The front half of a toy robot's body shell meets the rear half at y = 0 (x across, y backward, z up from the floor). Screws from behind join them at x ±28, z 142 and x ±36, z 101. They trap the head's 24 mm neck, ending at z 150, whose 31 mm flange carries a loose 1.5 mm ring to be squeezed by 0.3 mm. They also trap two 18 mm shoulder hubs with 21 mm flanges, on axes rising 10° outward through x ±38.9, z 131. The arm's face lies at that point, and a 1.5 mm friction ring round each hub is squeezed in the 1.15 mm gap between arm and shell. Straight ahead of each axis, a stop for the hub's 13.8 mm radius lug takes 1.6 N m. A shield-shaped panel, 67 x 76 mm, tip at z 68, is screwed on at x ±33.1, z 113 and x 0, z 141.1. Thighs at x ±28.5 rock 7.5° each way about y -4, z 87; no 5 mm rod may enter there. We need 100,000 yearly.

Neck, hubs, panel and thighs all meet this shell, so I want their seats in one piece. Injection-moulded ABS does that at 100,000 a year. The mould opens along y; bosses, ribs and stops therefore run that way, with 0.7° of draft on a 1.7 mm wall.

The neck and hub bores are half circles, 0.25 mm larger than their pins, and close as the halves meet. Three 1.4 mm ribs under the top wall end at 13.2 mm radius. The ring reaches 13.5 mm, so they squeeze it by 0.3 mm.

The shoulder stop lies just outside the hub's flange. At about 12.3 mm radius, 1.6 N m is 130 N, so it is a solid block rooted in the front wall.

The panel's window is 0.2 mm larger than the panel all round at y -15, and widens forward with its draft. The panel narrows forward by 1.5°, so the gap in the skin is 0.3 mm at the flanks and up to 0.6 mm at the top. Screw bosses stand beside the window. At the bottom, a floor closes the shell round each thigh, and its opening follows the swing instead of being a plain hole. The gap is to be tried with the rod.

The model, in FreeCAD:

```python
"""Torso front."""

import math
import FreeCAD as App
import Part
from FreeCAD import Vector

WALL = 1.7
RIB = 1.2
DRAFT, PIN_DRAFT = 0.7, 0.55
PLAY = 0.25  # on the diameter of a running fit
LEAD_IN = 0.4  # chamfer at the mouth of a bore
SCREW_D, SMALL_SCREW_D = 2.6, 2.2
PILOT_SHARE = 0.8
NECK_Z = 150
NECK_D = 24
NECK_CORD, NECK_RING_GAP = 1.5, 2.05  # the ring lies free between flange and wall
NECK_RIB_XS, NECK_RIB_W, NECK_SQUEEZE = (-8, 0, 8), 1.4, 0.3  # the ends of six ribs, three in each half of the shell, press it on the neck: 0.08 N m
NECK_FLANGE_Z = NECK_Z - WALL - NECK_RING_GAP
TORSO_ROWS = [(60, 21, -11, 14, (2.6, 2.4)), (64.5, 28, -19.5, 20, (2.8, 2.4)), (69, 33, -24, 23.5, (3.1, 2.4)), (76, 38, -28, 26, (3.4, 2.4)), (85, 40.8, -31, 26.5, (3.4, 2.4)),
              (98, 41.3, -32.8, 26.5, (3.2, 2.4)), (113, 39.8, -33, 26.5, (3.2, 2.4)), (127, 37.3, -32, 26.8, (3.2, 2.4)), (137, 35.5, -30.3, 27, (3, 2.4)),
              (144, 34.2, -28.7, 27, (2.8, 2.4)), (148, 32.6, -27.6, 27, (2.5, 2.3)), (151, 29.5, -26.8, 26.8, (2.1, 2.1))]
CROTCH_Z, CROTCH_X, GROIN_ANGLE = 62.3, 7, 38
THIGH_HOLE = [(6.9, -6.9, 10), (12.4, -14.8, 12), (21, -17.9, 20), (30, -17.1), (31, -35), (55, -35), (55, 35), (29, 35), (28, 21.2), (21, 21.4, 20), (13.3, 19.3, 14), (6.9, 12, 10)]
TORSO_SCREWS = [(28, 142, 1.2), (36, 101, 1.2)]  # x, z and the y of the joint
PANEL_Y = -36.2
PANEL_BACK = -21
SHIELD = [(0, 67.3, 2), (15.5, 76.4, 40), (27.5, 88.6, 40), (33.6, 98.6, 4), (24.3, 143.8, 7), (9.8, 143.8, 2.5), (7.8, 136, 2.5)]
PANEL_SCREWS = [(33.1, 113, -10.2), (-33.1, 113, -10.2), (0, 141.1, -20)]  # x, z and the y of the joint
SHOULDER_X, SHOULDER_Z, SHOULDER_RISE, SHOULDER_D, SHOULDER_GAP = 38.9, 131, 10, 32.4, 1.15
SHOULDER_BLEND = (5.5, 1.6)  # the stub flares into the torso: how far along and how far out
HUB_D, HUB_CORD = 18, 1.5
HUB_FLANGE_D = 21
HUB_STOP_W = 5
HIP_Z = 87
END_PLAY = 0.15  # between the neck's flange and the ribs over it
SIDES = (1, -1)
FAR = 70  # past the outside of any shell


def tan(angle):
    return math.tan(math.radians(angle))


def both_sides(places):
    return [(s * p[0], *p[1:]) for p in places for s in SIDES]


def mirrored(shape):
    return shape.mirror(Vector(0, 0, 0), Vector(1, 0, 0))


def at_shoulders(shape):
    """A shape drawn about the shoulder's axis, placed at one shoulder, and its mirror image at the other."""
    places = [App.Placement(Vector(s * SHOULDER_X, 0, SHOULDER_Z), App.Rotation(Vector(0, 1, 0), -s * SHOULDER_RISE)) for s in SIDES]
    return [one.transformed(place.toMatrix()) for one, place in zip((shape, mirrored(shape)), places)]


def spline(points, first, last):
    """A cubic spline through points at the parameters 0, 1, 2 and so on, with the given derivatives at its ends."""
    n = len(points) - 1
    poles = [points[0] + first * (1 / 3), *points[1:-1], points[-1] - last * (1 / 3)]
    for _ in range(40):  # settles far below any tolerance
        for i in range(1, n):
            low, high = 1 / 4 if i == 1 else 1 / 6, 1 / 4 if i == n - 1 else 1 / 6
            poles[i] = (points[i] - poles[i - 1] * low - poles[i + 1] * high) * (1 / (1 - low - high))
    curve = Part.BSplineCurve()
    curve.buildFromPolesMultsKnots([points[0], *poles, points[-1]], [4] + [1] * (n - 1) + [4], [float(k) for k in range(n + 1)], False, 3)
    return curve.toShape()


def section(z, x0, x1, front, power, mid, slope):
    """The front half of an outline at height z: x0 to x1 wide at y = mid. power: 2 is an ellipse, 3 is full. It leans in from mid by slope, the draft."""
    x, half, high = (x0 + x1) / 2, (x1 - x0) / 2, front - mid
    lean = min(slope * abs(high), 0.6 * half)
    turns = [k * math.pi / 400 for k in range(401)]
    rise = [abs(math.sin(t)) ** (2 / power) if 0 < k < 400 else 0 for k, t in enumerate(turns)]
    fine = [Vector(x + (half - lean * r) * math.copysign(abs(math.cos(t)) ** (2 / power), math.cos(t)), mid + high * r, z) for t, r in zip(turns, rise)]
    run = [0]
    for a, b in zip(fine, fine[1:]):
        run.append(run[-1] + (b - a).Length)
    points = [fine[0]]
    for k in range(1, 12):
        s = run[-1] * k / 12
        i = sum(q <= s for q in run) - 1
        points.append(fine[i] + (fine[i + 1] - fine[i]) * ((s - run[i]) / (run[i + 1] - run[i])))
    points.append(fine[-1])
    first, last = [Vector(-lean, way * high, 0).normalize() * (run[-1] / 12) for way in (1, -1)]
    return Part.Wire([spline(points, first, last), Part.LineSegment(fine[-1], fine[0]).toShape()])


def even(rows, count):
    """Rows at even steps, on curves that pass through the given ones and never overshoot them."""
    steps = [math.hypot(b[0] - a[0], max(abs(v - u) for u, v in zip(a[1:5], b[1:5]))) for a, b in zip(rows, rows[1:])]
    rates = [[(v - u) / h for u, v in zip(a, b)] for a, b, h in zip(rows, rows[1:], steps)]
    slopes = [rates[0], *([2 * p * q / (p + q) if p * q > 0 else 0 for p, q in zip(a, b)] for a, b in zip(rates, rates[1:])), rates[-1]]
    out = []
    for i in range(count):
        s, k = i * sum(steps) / (count - 1), 0
        while k < len(steps) - 1 and s > steps[k]:
            s, k = s - steps[k], k + 1
        t, h = s / steps[k], steps[k]
        out.append([(1 + 2 * t) * (1 - t) ** 2 * a + t * (1 - t) ** 2 * h * p + t * t * (3 - 2 * t) * b + t * t * (t - 1) * h * q for a, b, p, q in zip(rows[k], rows[k + 1], slopes[k], slopes[k + 1])])
    return out


def torso_skin(inset=0.0, count=26, past=0.6):
    """The smooth front of the torso, and a little past y = 0. inset gives what lies so far under its skin."""
    rows = [(z, -w, w, front, back, n[1]) for z, w, front, back, n in TORSO_ROWS]

    def slope(k, i):
        a, b = rows[max(k - 1, 0)], rows[min(k + 1, len(rows) - 1)]
        return (b[i] - a[i]) / (b[0] - a[0])

    laid = [[r[0], *(r[i] + inset * math.hypot(1, slope(k, i)) * (1 if i % 2 else -1) for i in range(1, 5)), r[5]] for k, r in enumerate(rows)]
    laid[0][0] -= 0.5 * inset
    laid[-1][0] += 0.5 * inset
    laid = even(laid, count)
    near = [(laid[max(k - 1, 0)], laid[min(k + 1, count - 1)]) for k in range(count)]
    steep = [min(math.hypot(1, max(abs(b[1] - a[1]), abs(b[2] - a[2])) / (b[0] - a[0])), 4) for a, b in near]
    wires = [section(*r[:4], r[5], past + 0.1 * inset, tan(1) * s) for r, s in zip(laid, steep)]
    return Part.makeLoft(wires, True, False, False, 8)


def rod(d, a, b, draft=0.0):
    """A round pin from a to b, d across at a, that widens toward b by draft."""
    a, b = Vector(a), Vector(b)
    way = b - a
    length = way.Length
    if draft:
        return Part.makeCone(d / 2, d / 2 + length * tan(draft), length, a, way)
    return Part.makeCylinder(d / 2, length, a, way)


def across(axis, at, p):
    """The point p of the plane square to an axis: (x, z) across "y" and (x, y) across "z"."""
    return Vector(p.x, at, p.y) if axis == "y" else Vector(p.x, p.y, at)


def outline(corners, axis, at, grow=0.0):
    """A polygon through corners (u, v) or (u, v, radius), counterclockwise, grown by a margin."""
    turns = []
    for before, here, after in zip(corners[-1:] + corners, corners, corners[1:] + corners):
        corner = Vector(here[0], here[1], 0)
        a = (corner - Vector(before[0], before[1], 0)).normalize()
        b = (Vector(after[0], after[1], 0) - corner).normalize()
        point = corner + (Vector(a.y, -a.x, 0) + Vector(b.y, -b.x, 0)) * (grow / (1 + a.dot(b)))
        turn = [point]
        if len(here) == 3:
            r, half = max(here[2] + math.copysign(1, a.cross(b).z) * grow, 0.2), math.acos(a.dot(b)) / 2
            turn = [point - a * (r * math.tan(half)), point + (b - a).normalize() * (r * (1 / math.cos(half) - 1)), point + b * (r * math.tan(half))]
        turns.append([across(axis, at, p) for p in turn])
    edges = []
    for turn, following in zip(turns, turns[1:] + turns):
        if len(turn) == 3:
            edges.append(Part.Arc(*turn).toShape())
        edges.append(Part.LineSegment(turn[-1], following[0]).toShape())
    return Part.Wire(edges)


def prism(corners, axis, a, b, draft=0.0, grow=0.0):
    """An outline, grown by a margin, drawn along an axis from a to b. It widens toward b by draft."""
    first = outline(corners, axis, a, grow)
    if not draft:
        return Part.Face(first).extrude(across(axis, b - a, Vector(0, 0, 0)))
    return Part.makeLoft([first, outline(corners, axis, b, grow + abs(b - a) * tan(draft))], True, True)


def slab(axis, a, b, u, v, draft=0.0):
    """A block along an axis from a to b that spans u and v at a and widens toward b by draft."""
    (u0, u1), (v0, v1) = sorted(u), sorted(v)
    return prism([(u0, v0), (u1, v0), (u1, v1), (u0, v1)], axis, a, b, draft)


class Fixing:
    """A tapping screw between two mouldings, which goes forward. at is the middle of the face where they meet."""

    def __init__(self, at, d=SCREW_D):
        self.at, self.d = Vector(at), d

    def along(self, s):
        return self.at + Vector(0, -s, 0)

    def boss(self, length=FAR / 2):
        return rod(2 * self.d, self.at, self.along(length), DRAFT).cut(self.pilot(length + 1))

    def pilot(self, depth):
        return rod(PILOT_SHARE * self.d, self.along(-1), self.along(depth), -PIN_DRAFT)

    def collar(self, margin, above=0.0):
        """The room round a boss where it stands out of the seam."""
        return rod(2 * (self.d + margin), (self.at.x, -0.3, self.at.z), self.along(-above))


TORSO_FIXINGS = [Fixing((x, y, z), SMALL_SCREW_D if z > SHOULDER_Z else SCREW_D) for x, z, y in both_sides(TORSO_SCREWS)]
PANEL_FIXINGS = [Fixing((x, y, z), SMALL_SCREW_D) for x, z, y in PANEL_SCREWS]


def groin(x, lift=0.0):
    """Height of the torso's slanted lower edge."""
    return CROTCH_Z + lift + (x - CROTCH_X) * tan(GROIN_ANGLE)


def shoulder_stubs(inset):
    face = -SHOULDER_GAP - inset
    r = SHOULDER_D / 2 - 0.3 - inset
    if inset:
        profile = Part.makePolygon([Vector(-16, r, 0), Vector(-16, 0, 0), Vector(0, 0, 0), Vector(0, r, 0), Vector(-16, r, 0)])
    else:
        (along, out), start = SHOULDER_BLEND, -SHOULDER_GAP - 1
        bend = (along ** 2 + out ** 2) / (2 * out)
        half = math.asin(along / bend) / 2
        begin, end = Vector(start, r, 0), Vector(start - along, r + out, 0)
        middle = Vector(start - bend * math.sin(half), r + bend * (1 - math.cos(half)), 0)
        line = Part.makePolygon([end, Vector(-16, r + out, 0), Vector(-16, 0, 0), Vector(0, 0, 0), Vector(0, r, 0), begin])
        profile = Part.Wire([Part.Arc(begin, middle, end).toShape(), *line.Edges])
    stub = Part.Face(profile).revolve(Vector(0, 0, 0), Vector(1, 0, 0), 360)
    return at_shoulders(stub.common(slab("y", 0.4, -FAR / 2, (-20, face), (-FAR, FAR), -0.6)))


def torso_half(inset=0.0):
    """The front half of the torso with its shoulder stubs, flat under the head and at the crotch."""
    half = torso_skin(inset).fuse(shoulder_stubs(inset))
    return half.common(slab("y", 0.2 * inset, -FAR, (-FAR, FAR), (CROTCH_Z + inset, NECK_Z - inset), -DRAFT))


def under_groin(wall=0.0):
    """All that lies under the torso's slanted edge, or under the inside of a wall along it."""
    low, x, lift = CROTCH_Z - 8, FAR / 1.4, wall / math.cos(math.radians(GROIN_ANGLE))
    start = CROTCH_X - wall
    corners = [(start, low), (x, low), (x, groin(x, lift)), (start, groin(start, lift) + 0.01)]
    return prism(corners, "y", 1, -FAR, DRAFT)


def thigh_hole(top=HIP_Z + 15):
    return prism(THIGH_HOLE, "z", CROTCH_Z - 9, top)


def hip_floors(wall=WALL):
    """The floor in front of each thigh, which keeps fingers out of the hip."""
    floor = under_groin(wall).cut(thigh_hole())
    return [floor, mirrored(floor)]


def leg_openings():
    cuts = (under_groin(), thigh_hole(CROTCH_Z + WALL + 0.5).common(slab("y", -FAR, FAR, (0, CROTCH_X + 3), (0, FAR))))
    return [one for cut in cuts for one in (cut, mirrored(cut))]


def torso_bores():
    """Bores for the hubs and the neck. Ramps at the seam and chamfers lead them in over the friction rings."""
    face, ring = -SHOULDER_GAP, HUB_D / 2 + HUB_CORD + 1
    ramps = prism([(face + 0.1, -2.5), (face + 0.1, 2.5), (face - LEAD_IN, 0)], "z", -ring, ring)
    hubs = at_shoulders(rod(HUB_D + PLAY, (face - WALL - 0.5, 0, 0), (2, 0, 0)).fuse(ramps))
    neck = rod(NECK_D + PLAY, (0, 0, NECK_Z - WALL - 1), (0, 0, NECK_Z + 1))
    mouth = rod(NECK_D + PLAY - 0.2, (0, 0, NECK_Z - WALL + LEAD_IN + 0.1), (0, 0, NECK_Z - WALL - 0.1), 45)
    return [*hubs, neck.fuse(mouth)]


def neck_ribs():
    """Ribs under the top wall: their ends close on the neck's friction ring, and the head's flange runs under them."""
    r, low = NECK_D / 2 + NECK_CORD - NECK_SQUEEZE, NECK_FLANGE_Z + END_PLAY
    ribs = [slab("y", -5, -FAR / 2, (x - NECK_RIB_W / 2, x + NECK_RIB_W / 2), (low + 0.1, NECK_Z), DRAFT) for x in NECK_RIB_XS]
    return [rib.cut(rod(2 * r, (0, 0, low - 1), (0, 0, NECK_Z + 1))) for rib in ribs]


def panel_window():
    shield = SHIELD + [(-x, z, r) for x, z, r in SHIELD[:0:-1]]
    return prism(shield, "y", PANEL_BACK + 6, PANEL_Y, DRAFT, 0.2)


def make_torso_front():
    under = -SHOULDER_GAP - WALL
    stops = at_shoulders(slab("y", -HUB_FLANGE_D / 2 - 0.35, -FAR / 3, (under - WALL - 0.15, under + 0.5), (-HUB_STOP_W / 2, HUB_STOP_W / 2), DRAFT))  # for the hub's lug
    room = torso_half(WALL).fuse([f.collar(0.3, 1) for f in TORSO_FIXINGS])
    room = room.cut([f.boss() for f in TORSO_FIXINGS + PANEL_FIXINGS])
    room = room.cut([slab("y", -0.5, -FAR / 2, (f.at.x + math.copysign(0.7 * f.d, f.at.x), 2 * f.at.x), (f.at.z - RIB / 2, f.at.z + RIB / 2), DRAFT) for f in TORSO_FIXINGS[2:]])
    room = room.cut([*stops, *neck_ribs(), *hip_floors()])
    torso = torso_half().fuse([f.collar(0.1) for f in TORSO_FIXINGS])
    torso = torso.cut(room)
    torso = torso.cut([*leg_openings(), *torso_bores()])
    return torso.cut(panel_window()).removeSplitter()


result = make_torso_front()
Part.show(result)
```
